- Inner lid of a centrifuge: carries hinge and lock, helps hold a burst rotor, leads air out at the rear. Datum: rotor axis, z from the bench, hinge at −y; mm.
- Below: deck z 93, mouth radius 68; rotor radius 62 at z 80 and 51 at the deck, rotor and its cover radius 46 from z 99.5 to 122, knob with its button radius 17 to z 130.5.
- Outer shell: room 184.8 wide, y −106.4 to 88.4; open at the rear under an arch of radius 68, top z 115. Screw bosses end at z 107 at (±52, −85) and z 120 at (±30, 76).
- Sight glass: foot radius 16.5 to 19.5 at z 136.5.
- Hinge: 5 mm pin at y −115, z 84.5; lug faces x ±31.9, then 2.0 for brake washers. At 92 degrees the lid stops: the back of the arm at +x lands on the rear bracket's block, top z 78.9. M3 set screw at x −37.7.
- Lock, on a ray 38 degrees from +y toward +x: deck slot 7.6 wide, radius 73.2 to 91.3; hook at radius 79 to 82.4 grips a 2.5 pin at z 76; lifter at radius 88.5, top z 72.5; lid switch's lever at radius 82.1 to 85.7, to be pressed to z 72.5.
- Burst: 1.1 kN at the pin, 1.0 kN at one hinge side.
- Ethanol; 3,000 a year.

Dome, air channel, hinge arms and striker in one piece call for a casting. A380 die-cast at 2.5 mm wall gives stiffness at low weight, and 3,000 a year pays for the die. Powder coat resists the wiping.

The dome steps inward over the rotor cover. Behind it a channel that narrows to about 64 mm, with its roof at z 103, leads the air out between the hinge arms. A cross wall and two cheeks, 3.4 mm thick, tie the arms to each other and to the dome.

The arms' inner faces are milled to x ±33.9 to set the brake gap, and their bores are reamed in one clamping. At the eye weakened by the set screw, 1.0 kN gives about 30 MPa.

Two legs, 6 mm wide, pass the deck's slot and hold the striker pin on either side of the hook. Beside the pin's hole the thinner leg keeps about 9 mm², so 550 N makes 60 MPa. The outer leg's foot presses the lifter and the lid switch's lever.

The legs stand on the 2.5 mm flange outside the channel's wall; 1.1 kN pulls 6.6 mm from that wall, and over some 31 mm of flange alone this would make about 220 MPa, above A380's yield of about 160. So a rib 4 mm thick stands on the flange over both legs and runs on over the channel's roof into the dome, with its top at z 106.5; by itself it brings the stress down to about 80 MPa.

The part in FreeCAD (millimetres):

```python
"""Lid liner."""

import FreeCAD as App
import Part
from FreeCAD import Vector
from math import copysign, radians, sqrt, tan

ORIGIN, X, Z = Vector(0, 0, 0), Vector(1, 0, 0), Vector(0, 0, 1)
WALL, DRAFT = 2.5, 1
HOLLOW = 0.02  # least radius of a hollow corner; the draft widens it
NOTCH_Y = -103
ARCH_R, ARCH_TOP = 68, 115
LINER_PLAN, LINER_NOSE, LINER_Z = (92, 0, 140, 91, -106, 3), 88, 94.3
CHANNEL_W, CHANNEL_Z = 64, 103
LINER_DOME = [(65, CHANNEL_Z), (52, 114), (49, 122), (41, 128), (18, 134)]
RIBS, RIB_PITCH = 7, 10.2
BRACE_Y, BRACE_T, BRACE_TOP, CHEEK_X, CHEEK_Y = -101.5, 3.4, 115, 40, (-104.8, -28)  # a cross wall and two cheeks tie the hinge arms to each other and to the dome
LID_SCREWS = [(-52, -85, 107), (52, -85, 107), (-30, 76, 120), (30, 76, 120)]
HINGE_Y = -115
HINGE_Z = 84.5
PIN_D = 5
PIN_L = 84
ARM_X, ARM_W, HUB_R, ARM_TOP, TAIL_Z = 37.7, 9.2, 5, 99.5, 72
ARM_FACE = 33.9
LOCK = -38
SLOT_Y = (73.2, 91.3)
LEGS, LEG_W, LEG_FOOT, STRIKER_Z, STRIKER_D = [(74.5, 78.3), (83.1, 90)], 6, 72.5, 76, 2.5
LEG_RIB_Y, LEG_RIB_T, LEG_RIB_TOP = (64, 90), 4, 106.5  # a rib over the legs ties the flange to the channel's wall and the dome


def across(p):
    """The point's mirror image on the other side of the part."""
    return Vector(-p.x, p.y, p.z)


def slab(points, depth):
    """A polygon extruded by a vector."""
    return Part.Face(Part.makePolygon(points + points[:1])).extrude(depth)


def rounded(corners, z, inset=0):
    """A wire round anticlockwise corners (x, y, radius), drawn in by the inset."""
    spans = []
    for k, (x, y, radius) in enumerate(corners):
        last, following = corners[k - 1], corners[(k + 1) % len(corners)]
        corner = Vector(x, y, z)
        before = Vector(x - last[0], y - last[1], 0).normalize()
        after = Vector(following[0] - x, following[1] - y, 0).normalize()
        out_1, out_2 = Vector(before.y, -before.x, 0), Vector(after.y, -after.x, 0)
        mitre = (out_1 + out_2) * (1 / (1 + out_1.dot(out_2)))
        if radius:
            radius = copysign(radius, before.cross(after).z)
            centre = corner - mitre * radius
            reach = radius - inset
            middle = (out_1 + out_2).normalize()
            spans.append([centre + out_1 * reach, centre + middle * reach, centre + out_2 * reach])
        else:
            spans.append([corner - mitre * inset])
    edges = []
    for k, span in enumerate(spans):
        if len(span) == 3:
            edges.append(Part.Arc(*span).toShape())
        start = spans[(k + 1) % len(spans)][0]
        if (start - span[-1]).Length > 1e-6:
            edges.append(Part.makeLine(span[-1], start))
    return Part.Wire(edges)


def plan(half, waist, side_r, nose, rear, corner, z, inset=0):
    """The housing's kind of outline: a flat rear, two side arcs and a round nose, all tangent."""
    centre, length = half - side_r, nose - waist
    nose_r = (side_r**2 - centre**2 - length**2) / (2 * (side_r - length))
    side = Vector(centre, waist, z)
    bend = Vector(centre + sqrt((side_r - corner) ** 2 - (rear + corner - waist) ** 2), rear + corner, z)
    to_meet = Vector(-centre, length - nose_r, 0).normalize()
    to_heel = (bend - side).normalize()
    meet = side + to_meet * (side_r - inset)
    flank = side + (to_meet + to_heel).normalize() * (side_r - inset)
    heel = side + to_heel * (side_r - inset)
    turn = bend + (to_heel + Vector(0, -1, 0)).normalize() * (corner - inset)
    toe = Vector(bend.x, rear + inset, z)
    return Part.Wire([
        Part.Arc(meet, Vector(0, nose - inset, z), across(meet)).toShape(),
        Part.Arc(across(meet), across(flank), across(heel)).toShape(),
        Part.Arc(across(heel), across(turn), across(toe)).toShape(),
        Part.makeLine(across(toe), toe),
        Part.Arc(toe, turn, heel).toShape(),
        Part.Arc(heel, flank, meet).toShape(),
    ])


def prism(outline, z, height, taper=DRAFT):
    """An outline drawn up or down from z, narrowing by the taper."""
    inset = abs(height) * tan(radians(taper))
    return Part.makeLoft([outline(z, 0), outline(z + height, inset)], True, True)


def liner_block(height):
    """The liner's outline drawn up, with its nose cut flat."""
    block = prism(lambda z, inset: plan(*LINER_PLAN, z, inset), LINER_Z, height, 2)
    lean = tan(radians(2))
    low, high = LINER_Z - 1, LINER_Z + height + 1
    nose = slab([
        Vector(-50, LINER_NOSE + lean, low),
        Vector(-50, LINER_NOSE + 10, low),
        Vector(-50, LINER_NOSE + 10, high),
        Vector(-50, LINER_NOSE - lean * (height + 1), high),
    ], Vector(100, 0, 0))
    return block.cut(nose)


def channel_outline(grow, z, inset):
    """A round room that runs into a narrowing channel to the rear."""
    lean = 0.47
    rear, radius = -112, 75 + grow
    middle = Vector(0, -4, z)
    slant = sqrt(1 + lean**2)
    along, out = Vector(lean / slant, 1 / slant, 0), Vector(1 / slant, -lean / slant, 0)
    half = CHANNEL_W / 2 + 1.1 * grow + lean * (rear - LINER_PLAN[4])
    # centre of the hollow corner between the channel's side and the round room
    start = Vector(half, rear, z) + out * HOLLOW
    b = (start - middle).dot(along)
    c = (start - middle).dot(start - middle) - (radius + HOLLOW) ** 2
    hollow = start + along * (-b - sqrt(b**2 - c))
    away = (hollow - middle).normalize()
    heel = Vector(half + (lean - slant) * inset, rear + inset, z)
    side_end = hollow - out * (HOLLOW + inset)
    bend = hollow - (out + away).normalize() * (HOLLOW + inset)
    round_end = middle + away * (radius - inset)
    return Part.Wire([
        Part.makeLine(across(heel), heel),
        Part.makeLine(heel, side_end),
        Part.Arc(side_end, bend, round_end).toShape(),
        Part.Arc(round_end, middle + Vector(0, radius - inset, 0), across(round_end)).toShape(),
        Part.Arc(across(round_end), across(bend), across(side_end)).toShape(),
        Part.makeLine(across(side_end), across(heel)),
    ])


def liner_form(grow=0):
    """The room under the liner: air channel and dome; grown by the wall, its outside."""
    roof = CHANNEL_Z + grow
    form = prism(lambda z, inset: channel_outline(grow, z, inset), LINER_Z, roof - LINER_Z, 5)
    rim = [e for e in form.Edges if e.CenterOfMass.z > roof - 0.01 and e.CenterOfMass.y > -110]
    form = form.makeFillet(1.5 + 0.5 * grow, rim)
    dome_points = [(r + 0.6 * grow, z + grow, 6 if k in (1, 2, 3) else 0) for k, (r, z) in enumerate(LINER_DOME)]
    half = rounded([(0, roof, 0), *dome_points, (0, dome_points[-1][1], 0)], 0)
    dome = Part.Face(half.rotated(ORIGIN, X, 90)).revolve(ORIGIN, Z, 360)
    return form.fuse(dome).removeSplitter()


def hinge_arm(side):
    """Its back rises to the channel's roof, bevelled to clear the shell's arch; the left one has a tail."""
    rear, front, roof = HINGE_Y - HUB_R, HINGE_Y + HUB_R, CHANNEL_Z + WALL
    width = Vector(2 * ARM_W, 0, 0)
    profile = [(rear, HINGE_Z), (front, HINGE_Z), (NOTCH_Y - 1, LINER_Z), (NOTCH_Y + 9, LINER_Z), (NOTCH_Y + 8, roof), (BRACE_Y, roof), (front, ARM_TOP), (rear - 0.25, LINER_Z)]
    arm = slab([Vector(-ARM_W, y, z) for y, z in profile], width)
    parts = [Part.makeCylinder(HUB_R, 2 * ARM_W, Vector(-ARM_W, HINGE_Y, HINGE_Z), X)]
    if side < 0:
        tail = [(rear, HINGE_Z), (rear + 0.4, TAIL_Z), (HINGE_Y - 0.5, TAIL_Z), (HINGE_Y + 2, HINGE_Z)]
        parts.append(slab([Vector(-ARM_W, y, z) for y, z in tail], width))
    arm = arm.multiFuse(parts).removeSplitter()
    half = ARM_W / 2
    section = [(half, LINER_Z), (half - 0.3, ARM_TOP), (0.6 - half, roof), (-half, LINER_Z), (0.55 - half, TAIL_Z), (half - 0.55, TAIL_Z)]
    return arm.common(slab([Vector(side * x, -90, z) for x, z in section], Vector(0, -40, 0)))


def arm_brace():
    inner, outer = CHEEK_X - BRACE_T / 2, CHEEK_X + BRACE_T / 2
    back, front = BRACE_Y - BRACE_T / 2, BRACE_Y + BRACE_T / 2
    low, high = CHEEK_Y
    walls = [
        (inner, front, 1.5), (-inner, front, 1.5),
        (-inner, high, 1), (-outer, high, 1), (-outer, low, 1), (-inner, low, 1),
        (-inner, back, HOLLOW), (inner, back, HOLLOW),
        (inner, low, 1), (outer, low, 1), (outer, high, 1), (inner, high, 1),
    ]
    return prism(lambda z, inset: rounded(walls, z, inset), LINER_Z + WALL, BRACE_TOP - LINER_Z - WALL, 1.5)


def rounded_bar(x, y, width, length, radius, z, height, taper=DRAFT):
    """A tapered bar on a rounded rectangle about (x, y)."""
    w, h = width / 2, length / 2
    corners = [(x - w, y - h, radius), (x + w, y - h, radius), (x + w, y + h, radius), (x - w, y + h, radius)]
    return prism(lambda level, inset: rounded(corners, level, inset), z, height, taper)


def liner_boss(x, y, top, inset=0):
    """The seat of a lid screw; with the full inset, the pocket for its head."""
    return Part.makeCone(5.7 - inset + (top - LINER_Z) / 30, 5.7 - inset, top - inset - LINER_Z, Vector(x, y, LINER_Z))


def liner_casting():
    liner = liner_form(WALL).common(liner_block(60))
    liner = liner.fuse(liner_block(WALL)).removeSplitter()
    parts = []
    for k in range(RIBS):
        x = (k - RIBS // 2) * RIB_PITCH
        height = ARCH_TOP - ARCH_R + sqrt(ARCH_R**2 - x**2) - CHANNEL_Z - 2
        parts.append(rounded_bar(x, -78, 2.4, 53, 1.2, CHANNEL_Z + 1, height, 3))
    for side in (-1, 1):
        parts.append(hinge_arm(side).translated(Vector(side * ARM_X, 0, 0)))
    parts.append(arm_brace())
    inner, outer = LEG_RIB_Y
    rib = rounded_bar(0, (inner + outer) / 2, LEG_RIB_T, outer - inner, 1, LINER_Z + 1, LEG_RIB_TOP - LINER_Z - 1)
    parts.append(rib.rotated(ORIGIN, Z, LOCK))
    liner = liner.multiFuse(parts).removeSplitter()
    liner = liner.cut(liner_form()).removeSplitter()
    for x, y, top in LID_SCREWS:
        liner = liner.fuse(liner_boss(x, y, top)).removeSplitter()
        liner = liner.cut(liner_boss(x, y, top, 2))
        liner = liner.cut(Part.makeCylinder(2, top, Vector(x, y, 0)))
    liner = liner.cut(Part.makeCylinder(LINER_DOME[-1][0] - 1, 10, Vector(0, 0, LINER_DOME[-1][1] - 5)))
    legs = []  # the striker's two legs
    for inner, outer in LEGS:
        leg = rounded_bar(0, (inner + outer) / 2, LEG_W, outer - inner, 1, LINER_Z, LEG_FOOT - LINER_Z)
        legs.append(leg.rotated(ORIGIN, Z, LOCK))
    return liner.multiFuse(legs).removeSplitter()


liner = liner_casting()
liner = liner.cut(Part.makeBox(2 * ARM_FACE, 20, 20, Vector(-ARM_FACE, HINGE_Y - 10, HINGE_Z + HUB_R + 0.5 - 20)))
liner = liner.cut(Part.makeCylinder(PIN_D / 2, 2 * PIN_L, Vector(-PIN_L, HINGE_Y, HINGE_Z), X))
liner = liner.cut(Part.makeCylinder(1.5, 10, Vector(-ARM_X, HINGE_Y, HINGE_Z), Vector(0, -1, 0)))
striker = Part.makeCylinder(STRIKER_D / 2 - 0.01, 20, Vector(0, sum(SLOT_Y) / 2 - 10, STRIKER_Z), Vector(0, 1, 0))
liner = liner.cut(striker.rotated(ORIGIN, Z, LOCK))

result = liner.removeSplitter()
Part.show(result)
```
